When a child pushes the toy's head down 10 mm, this piece carries the push to two arm catches and a switch. Coordinates: x from the centre line, y backward from the torso's parting, z up from the floor, head raised.

- **Head:** clamps it between faces at y ±1.8. Two 9 mm screw tubes pass through at x ±11, z 255.
- **Torso shelves:** tops at z 222 and 188, each 2.4 thick. Their slots are 10.5 and 7.5 wide, with a 3 mm notch back to y 6.6. They must stop the stroke both ways.
- **Guides:** at x ±35, with faces at y ±1.95.
- **Return spring:** 11.4 outside, 10 inside, centred at y 1.5. It stands on the lower shelf and is 29.5 long.
- **Catches:** at x ±60.7 to 63.7, pressed from z 236 through the shoulder bearings, 6 N each.
- **Switch lever:** at x 29 to 34, to be pressed down to z 221.

The head may be loaded with 110 N. Make 60,000 a year.

Everything the head operates lies near one plane, so a single flat piece can do it all. Acetal slides well against the torso's plastic, and one moulding replaces a linkage.

The plate is 3.6 mm thick. Its crossbar is 8 mm high with its lower edge at z 232, so it lands on the upper shelf after 10 mm. A 15 mm collar under that shelf stops it going up. A rib back to y 6.1 stiffens the stem and runs in the notch.

Round pins, 3.5 mm across, reach x 64.4 and cover the full width of the catches. With 6 N at 13 mm from the crossbar's end, a pin sees 78 / 4.2 = 19 MPa.

Below the collar the tail widens to 8.8 mm to grip the spring's end coil, so that the spring stays on during assembly. At 7.5 mm the corners of tail and rib would lie on a circle of 9.7 mm, and the spring is 10 mm inside, so it could drop off. At 8.8 mm the circle is 10.4 mm and stretches the coil by 0.4 mm, which leaves 0.2 mm of grip on a coil that comes out 0.2 mm too wide. It sets the coil's upper end 0.5 mm forward, which does no harm over a length of 29.5 mm. With the head down, the wide part is still 15 mm above the lower shelf and its narrower slot. A small pad 1 mm below the crossbar meets the switch lever.

CAD program (build123d, mm):

```python
"""Yoke. The plunger: its head is clamped in the neck, its ribbed stem runs in the shelves and its crossbar between guides. Its two pins press the hook rockers, and a pad the trigger."""

import math
from build123d import *

def flipped(corners):
    return [(-u, *rest) for u, *rest in reversed(corners)]


def both(corners):
    """A whole outline from its right half."""
    return [*corners, *(c for c in flipped(corners) if c[0])]


def rectangle(u0, u1, v0, v1, radius=0):
    return [(u0, v0, radius), (u1, v0, radius), (u1, v1, radius), (u0, v1, radius)]


DRAFT = 1.2
PIN_DRAFT = 0.8
WELL_D = 8.2
HEAD_STROKE = 10
YOKE_T, YOKE_Z, YOKE_BAR, YOKE_REACH, YOKE_PIN_D = 3.6, 236, 8, 64.4, 3.6
YOKE_STEM, YOKE_TAIL, YOKE_COLLAR = 10, 7, 15
YOKE_RIB_W, YOKE_RIB_Y, YOKE_RIB_TOP = 2.2, 6.1, 244
SHELF_TOP = YOKE_Z - YOKE_BAR / 2 - HEAD_STROKE
SHELF_LOW = 188
SHELF_T = 2.4
HEAD_SPRING = dict(wire=0.7, outer=11.4, active_coils=6, free_length=38.5, fitted_length=29.5)
TRIGGER_AT, TRIGGER_PAD, TRIGGER_PRESSED = (27, 213.3), (29, 35.6), 7.7  # the switch trips with its lever 8 to 9.6 over its holes
NECK_SCREWS = [(11, 255), (-11, 255)]
NECK_SEAT = -15


def point(axis, u, v, at):
    return Vector(*{"X": (at, u, v), "Y": (u, at, v), "Z": (u, v, at)}[axis])


def swung(corner, angle, about=(0, 0)):
    u, v, *rest = corner
    c, s = math.cos(math.radians(angle)), math.sin(math.radians(angle))
    return (about[0] + u * c - v * s, about[1] + u * s + v * c, *rest)


def neighbours(corners):
    """Each corner with its radius and the directions of the edges that come and go."""
    spots = [Vector(c[0], c[1]) for c in corners]
    for i, corner in enumerate(corners):
        come, go = spots[i] - spots[i - 1], spots[(i + 1) % len(spots)] - spots[i]
        yield spots[i], corner[2] if len(corner) > 2 else 0, come.normalized(), go.normalized()


def inset(corners, by):
    """The outline moved inward."""
    hand = math.copysign(1, sum(a[0] * b[1] - a[1] * b[0] for a, b in zip(corners, [*corners[1:], corners[0]])))
    moved = []
    for spot, radius, come, go in neighbours(corners):
        spot += Vector(-come.Y - go.Y, come.X + go.X) * (hand * by / (1 + come.dot(go)))
        convex = math.copysign(1, come.cross(go).Z * hand)
        moved.append((spot.X, spot.Y, radius and max(radius - convex * by, 0.3)))
    return moved


def edges_of(axis, corners, at):
    runs = []
    for spot, radius, come, go in neighbours(corners):
        half = math.acos(max(-1, min(1, come.dot(go)))) / 2
        reach = radius * math.tan(half)
        run = [spot - come * reach, spot + (go - come).normalized() * (radius / math.cos(half) - radius), spot + go * reach] if radius else [spot]
        runs.append([point(axis, p.X, p.Y, at) for p in run])
    edges = []
    for run, following in zip(runs, [*runs[1:], runs[0]]):
        if len(run) == 3:
            edges.append(Edge.make_three_point_arc(*run))
        edges.append(Edge.make_line(run[-1], following[0]))
    return edges


def sketch(axis, corners, at):
    """An outline as a face across an axis."""
    return Face(Wire(edges_of(axis, corners, at)))


def faceted(axis, rows):
    """A ruled loft through outlines: rows of (place along the axis, outline)."""
    return Solid.make_loft([sketch(axis, corners, at).outer_wire() for at, corners in rows], ruled=True)


def prism(axis, corners, start, end, draft=DRAFT):
    """An outline extruded from start to end, narrowing by the draft."""
    if not draft:
        return Solid.extrude(sketch(axis, corners, start), point(axis, 0, 0, end - start))
    return faceted(axis, [(start, corners), (end, inset(corners, abs(end - start) * math.tan(math.radians(draft))))])


def slab(axis, corners, half):
    """A plate about its parting, drafted both ways."""
    smaller = inset(corners, taper(half, DRAFT))
    return faceted(axis, [(-half, smaller), (0, corners), (half, smaller)])


def turned(axis, centre, profile):
    """A revolve about a line along the axis: corners of (radius, place along the axis). The seam lies aslant, off every parting."""
    spots = [point(axis, *swung((r, 0), 37, centre), at) for r, at in profile]
    return Solid.revolve(Face(Wire.make_polygon(spots)), 360, Axis(point(axis, *centre, 0), point(axis, 0, 0, 1)))


def taper(length, draft=PIN_DRAFT):
    return abs(length) * math.tan(math.radians(draft))


def post(axis, centre, d, start, end, draft=PIN_DRAFT):
    """A round post or core pin, d across at its start."""
    return turned(axis, centre, [(0, start), (d / 2, start), (d / 2 - taper(end - start, draft), end), (0, end)])


def rib(axis, corners, tip, root):
    """A rib with that outline at its tip, growing toward its root."""
    return prism(axis, corners, tip, root, -PIN_DRAFT)


def with_mirror(shapes):
    return [*shapes, *(s.mirror(Plane.YZ) for s in shapes)]


low, high, collar, end = YOKE_Z - YOKE_BAR / 2, YOKE_Z + YOKE_BAR / 2, SHELF_TOP - SHELF_T, SHELF_LOW - SHELF_T - 2
seat, x, r = SHELF_LOW + HEAD_SPRING["fitted_length"], NECK_SCREWS[0][0] + 7.5, YOKE_PIN_D / 2
grip = [(YOKE_TAIL / 2, seat - 4), (YOKE_TAIL / 2 + 0.9, seat - 2), (YOKE_TAIL / 2 + 0.9, seat)]  # with the rib's corners it stretches the spring's end coil by 0.4, and holds it
outline = both([(YOKE_TAIL / 2, end, 1), *grip, (YOKE_COLLAR / 2, seat), (YOKE_COLLAR / 2, collar), (YOKE_STEM / 2, collar),
                (YOKE_STEM / 2, low), (43, low, 2), (49, YOKE_Z - r - 0.2), (49, YOKE_Z + r + 0.2), (40, high, 2), (x, high + 3, 3), (x, NECK_SCREWS[0][1] + 7.5, 5)])
with BuildPart() as yoke:
    add([slab("Y", outline, YOKE_T / 2), slab("Y", rectangle(*TRIGGER_PAD, TRIGGER_AT[1] + TRIGGER_PRESSED + HEAD_STROKE, low + 1, 0.5), YOKE_T / 2 - 0.1)])
    add(rib("Y", rectangle(-YOKE_RIB_W / 2, YOKE_RIB_W / 2, end + 0.6, YOKE_RIB_TOP), YOKE_RIB_Y, 0))
    add(with_mirror([turned("X", (0, YOKE_Z), [(0, 48), (r - 0.05, 48), (r - 0.05, YOKE_REACH - 0.6), (r - 0.6, YOKE_REACH), (0, YOKE_REACH)])]))
    add([post("Y", at, WELL_D + 2 * taper(NECK_SEAT - 3, DRAFT) + 0.15, YOKE_T, -YOKE_T, 0) for at in NECK_SCREWS], mode=Mode.SUBTRACT)

result = yoke.part
```
